At a bed's knee joint this part is fixed to the outer side of the thigh section's rail and holds the hinge pin, an M10 bolt with a sleeve. From the hinge axis, the rail (25 mm square) starts 19 mm toward the head, with its top 2 mm below the axis. The foot section turns on the sleeve and loads it with up to 4 kN along the rail, centred 5.5 mm outside this part's outer face. Its plywood board begins 19 mm from the axis on the other side, with its underside 2 mm below the axis, and folds down by up to 49 degrees. Needed: 8,000 a year, two to a bed.

The load comes from one side, so it bends the plate sideways as well as in its plane. For a 6 mm plate the lever is 8.5 mm, or 34 N m. On a neck 32 mm deep that is 177 MPa; bending in the plane adds 78 and the direct load 21, about 276 MPa in all. S355 bears it. A neck 22 mm deep would reach about 410 and yield.

The depth hangs below the axis, where the folding board comes. At 49 degrees its lower edge stands 11 mm in front of the axis and 16 mm below, so a square front would be struck. The front slopes back instead and clears it by about 2 mm.

A 10 mm radius eases the step from ear to neck. The plate runs to 70 mm, for a long weld on the rail. It is laser cut, with a 10.5 mm hole for the bolt.

CAD program (OpenSCAD, mm):

```openscad
// Knee lug. Deep and well rounded at its neck; its front slopes away from the foot board, which folds round it.

$fn = 96;

THICK = 6;
M10_HOLE = 10.5;
EAR_R = 14;
LUG_L = 70;
LUG_DROP = 4;
LUG_H = 22;
KNEE_LUG_H = 32;

// Arc of a radius that rounds corner b on the way from a to c.
function rounded(a, b, c, radius) =
    let (
        u = (b - a) / norm(b - a),
        v = (c - b) / norm(c - b),
        turn = atan2(cross(u, v), u * v),
        side = sign(turn),
        start = b - u * radius * tan(abs(turn) / 2),
        centre = start + side * radius * [-u.y, u.x],
        from = atan2(u.y, u.x) - 90 * side,
        steps = ceil($fn * abs(turn) / 360)
    )
    [for (i = [0 : steps])
        let (angle = from + turn * i / steps)
        centre + radius * [cos(angle), sin(angle)]];

// A flat piece about x = 0, from corners [y, z, radius] and holes [point, diameter].
module plate(corners, holes, thickness) {
    n = len(corners);
    points = [for (c = corners) [c[0], c[1]]];
    outline = [for (i = [0 : n - 1])
        each rounded(points[(i + n - 1) % n], points[i], points[(i + 1) % n], corners[i][2])];

    rotate([90, 0, 90])
        linear_extrude(height = thickness, center = true)
            difference() {
                polygon(outline);
                for (hole = holes)
                    translate(hole[0]) circle(d = hole[1]);
            }
}

r = EAR_R - 0.1;
top = -LUG_DROP;
corners = [
    [-EAR_R, EAR_R, r],
    [-EAR_R, 2 * top, EAR_R],
    [EAR_R / 2, top - KNEE_LUG_H, EAR_R],
    [2 * EAR_R, top - KNEE_LUG_H, 30],
    [LUG_L, top - LUG_H, 4],
    [LUG_L, top, 4],
    [EAR_R + 2, top, 10],
    [EAR_R - 3, EAR_R, r]
];

plate(corners, [[[0, 0], M10_HOLE]], THICK);
```
